A 0.8 mm steel wire rope releases the shoulder lock of an arm prosthesis. It comes straight up out of the lock's cap and has to be led towards a release handle at the side without kinking.

Take the floor of the seat in the cap as datum, with z up along the wire. The seat is a hole 3.1 mm wide and 2.5 mm deep, and the wire enters it through a 1.6 mm hole in the floor. The far end of the wire lies 83 mm to the side and 9.6 mm above the floor. Each release draws about 5 mm of wire at up to 12 N. The arm is used in dry rooms, close to the body. We need one a year.

The wire has to turn from upright to nearly level within a few millimetres, so I bend a short piece of stainless tube. It is 3 mm outside, which leaves 0.1 mm in the seat for retaining compound. The 0.5 mm wall leaves a 2 mm bore, wide enough for the 0.8 mm wire to run freely after bending.

The first straight is 3 mm long: 2.5 mm sits in the seat and the bend starts just above it. The bend has a 6 mm centre-line radius, over seven times the wire's diameter, and turns 80°. A second 3 mm straight points the wire at the handle. The mouth then stands 9.4 mm above the floor, almost level with the wire's far end, and the wire takes the last 10° or so over the mouth. A sharp bore edge there would fray the wire, so I round it to a 0.4 mm radius, which leaves 0.1 mm of the wall's end flat, and have it polished before the tube is fitted.

The model, in FreeCAD:

```python
"""Wire guide."""

import math

import FreeCAD as App
import Part
from FreeCAD import Vector

GUIDE_D = 3
GUIDE_WALL = 0.5
GUIDE_LEG, GUIDE_R, GUIDE_ANGLE = 3, 6, 80
GUIDE_MOUTH_R = 0.4  # the loaded wire turns over the bore's edge at the mouth, which is polished


def guide_rod(radius):
    a = math.radians(GUIDE_ANGLE)
    leg = Part.makeCylinder(radius, GUIDE_LEG)
    disc = Part.Face(Part.Wire(Part.makeCircle(radius, Vector(0, 0, GUIDE_LEG))))
    turn = disc.revolve(Vector(GUIDE_R, 0, GUIDE_LEG), Vector(0, 1, 0), GUIDE_ANGLE)
    turn_end = Vector(GUIDE_R * (1 - math.cos(a)), 0, GUIDE_LEG + GUIDE_R * math.sin(a))
    end_leg = Part.makeCylinder(radius, GUIDE_LEG, turn_end, Vector(math.sin(a), 0, math.cos(a)))
    return leg.multiFuse([turn, end_leg]).removeSplitter()


guide = guide_rod(GUIDE_D / 2).cut(guide_rod(GUIDE_D / 2 - GUIDE_WALL)).removeSplitter()
mouth = max(guide.Faces, key=lambda f: f.CenterOfMass.x)
guide = guide.makeFillet(GUIDE_MOUTH_R, [min(mouth.Edges, key=lambda e: e.Length)])

result = guide
Part.show(result)
```
